A heavy coil spring lets a crawler's idler yield when stones get into the chain. It surrounds a grease cylinder, and this part passes its force to the cylinder's shoulder.

- The cylinder is 84.09 mm thick over 30 mm, next to a shoulder 104 mm across. Beyond the fit the barrel is 83 mm.
- The spring is 180 mm outside and 108 mm inside, with a flat ground end. It must stay centred.
- The spring's end lies 20 mm from the shoulder.
- The assembly goes in through holes of 190 mm.
- Load: 62 kN at rest, 101 kN when the spring is on its stop.
- The part must not work loose while the tensioner is handled.
- 400 a year.

The force comes in on the coil, at a mean diameter of about 136 mm, and leaves through the shoulder at about 94 mm. This offset of 21 mm tries to dish the ring: 101 kN · 21 mm / 2π = 0.34 kNm. Over the section of 40 x 20 mm that is some 125 MPa on average and more at the bore, which C45 stands.

I turn and part it from heavy tube, since a bar would lose its whole core as chips. The disc is 165 mm across, 10 mm beyond the middle of the wire on each side.

A collar 106 mm across and 10 mm high centres the spring, with 2 mm of play. It also lengthens the 84 mm bore to 30 mm for the press fit. The bore starts with a 1.5 mm chamfer, which clears the corner at the shoulder.

CAD program (CadQuery, mm):

```python
"""Spring seat."""

import cadquery as cq

SEAT_D = 165
SEAT_T = 20
SPRING_PILOT_D = 106
SPRING_PILOT = 10
BARREL_D = 84


def spring_seat_profile():
    bore, r, pilot, top = BARREL_D / 2, SEAT_D / 2, SPRING_PILOT_D / 2, SEAT_T + SPRING_PILOT
    return [(bore, 1.5), (bore + 1.5, 0), (r - 1, 0), (r, 1), (r, SEAT_T - 1), (r - 1, SEAT_T), (pilot, SEAT_T), (pilot, top - 2), (pilot - 2, top), (bore, top)]


profile = spring_seat_profile()

result = cq.Workplane("XZ").polyline(profile).close().revolve(360, (0, 0, 0), (0, 1, 0))
```
